- Job: the visible top face of a round floor robot. It covers the deck and the screws round the lidar turret.
- Datum: the robot's vertical axis and the deck's upper face.
- Deck: flat, 148 mm in radius, with a sunken well of 48 mm radius round the turret.
- Turret: centred 7.5 mm ahead of the axis, 71.2 mm square with crowned sides (R110) and R19 corners. Its posts stand up to 0.6 mm outside that outline.
- Key pad: 24 mm wide with round ends, their centres 97 and 131 mm ahead. Its top is 2.2 mm above the deck.
- Bumper: its sloping crest lies at 162.6 mm radius at deck height and moves 4 mm rearward in a knock.
- Bin's button: at the rear, 36 mm wide. Its front face lies at 158.3 mm radius at deck height, its top 1.5 mm above the deck.
- Fixing: adhesive film on the deck.
- Loads: wiping, and a hand pressing beside the keys.
- 50,000 a year.

The plate is the face the buyer sees, so it is gloss ABS from a polished cavity. A wide gate at the rear edge keeps its mark away from the keys. It is trimmed flush, since the bin's button stands only 1.3 mm behind that edge.

It is a flat disc 2 mm thick and 314 mm across. That carries it at least 9 mm past the deck, over the gap to the bumper. At deck height 5.6 mm remain to the crest, and 1.6 mm after a full knock.

The turret opening is 1.6 mm larger all round than the turret, which leaves 1 mm to its posts. The plate then bridges the well and hides the turret's screws. The price is that it must be peeled off to reach them.

The key opening has only 0.2 mm of play, since the keys hardly move sideways. The pad stands 0.2 mm proud, so a finger finds it. A 0.5 mm chamfer breaks the upper outer edge.

CAD program (build123d, mm):

```python
"""Top plate. z = 0 is the floor, 71 mm below the deck's upper face; ahead is -y."""

from math import acos, atan2, cos, degrees, dist, radians, sin, sqrt
from build123d import *

DRAFT = 1.0
DECK_Z = 71
PLATE_R, PLATE_T = 157, 2
KEYPAD_Y, KEYPAD_W, KEY_PITCH = -114, 24, 34
KEYS = [(0, KEYPAD_Y + KEY_PITCH / 2), (0, KEYPAD_Y - KEY_PITCH / 2)]
TURRET = (0, -7.5)
TURRET_HALF, TURRET_CORNER, TURRET_CROWN = 35.6, 19, 110


def polar(r, angle, about=(0, 0)):
    return about[0] + r * cos(radians(angle)), about[1] + r * sin(radians(angle))


def heading(a, b):
    return degrees(atan2(b[1] - a[1], b[0] - a[0]))


def arc(centre, r, a, b):
    b = a + (b - a) % 360
    return Edge.make_three_point_arc(*(polar(r, t, centre) for t in (a, (a + b) / 2, b)))


def hull(circles, grow=0):
    """A band drawn tight round circles (centre, radius), listed anticlockwise; in a row, it comes back along them."""
    circles = [(c, r + grow) for c, r in circles]
    ways = [heading(a, b) - degrees(acos((ra - rb) / dist(a, b))) for (a, ra), (b, rb) in zip(circles, circles[1:] + circles[:1])]
    edges = []
    for k, (centre, r) in enumerate(circles):
        after, r_after = circles[(k + 1) % len(circles)]
        edges += [arc(centre, r, ways[k - 1], ways[k]), Edge.make_line(polar(r, ways[k], centre), polar(r_after, ways[k], after))]
    return Face(Wire(edges))


def link(a, b, r):
    return hull([(a, r), (b, r)])


def squircle(grow=0):
    """The turret's plan: a square with crowned sides and round corners."""
    back, reach = TURRET_CROWN - TURRET_HALF, TURRET_CROWN - TURRET_CORNER
    c = (sqrt(2 * reach ** 2 - back ** 2) - back) / 2
    half = degrees(atan2(c, c + back))
    edges = []
    for a in (0, 90, 180, 270):
        edges += [arc(polar(-back, a, TURRET), TURRET_CROWN + grow, a - half, a + half),
                  arc(polar(c * sqrt(2), a + 45, TURRET), TURRET_CORNER + grow, a + half, a + 90 - half)]
    return Face(Wire(edges))


def prism(face, z0, z1, draft=DRAFT, on=Plane.XY):
    """The outline, true at z0, narrowing toward z1 by the draft."""
    solid = Solid.extrude(face.faces()[0], (0, 0, abs(z1 - z0)))
    if draft:
        solid = solid.draft([f for f in solid.faces() if abs(f.normal_at().Z) < 0.5], Plane.XY, draft)
    return (solid if z1 > z0 else solid.mirror(Plane.XY)).moved(on.location * Location((0, 0, z0)))


def lathe(profile, at=(0, 0)):
    """A profile (radius, z) revolved about an upright axis, with its seam at the rear."""
    return Solid.revolve(Face(Wire.make_polygon([(0, r, z) for r, z in profile])), 360, Axis.Z).moved(Location((*at, 0)))


def pad(faces, z0, z1, draft=DRAFT, on=Plane.XY, mode=Mode.ADD):
    add([prism(f, z0, z1, draft, on) for f in (faces if isinstance(faces, list) else [faces])], mode=mode)


def pocket(faces, z0, z1, draft=DRAFT, on=Plane.XY):
    pad(faces, z0, z1, draft, on, Mode.SUBTRACT)


def keypad_outline(grow=0):
    return link(*KEYS, KEYPAD_W / 2 + grow)


top = DECK_Z + PLATE_T
with BuildPart() as plate:
    add(lathe([(0, DECK_Z), (PLATE_R, DECK_Z), (PLATE_R, top), (0, top)]))
    chamfer(plate.edges().group_by(Axis.Z)[-1], 0.5)
    pocket([squircle(1.6), keypad_outline(0.2)], DECK_Z, top, 0)

result = plate.part
```
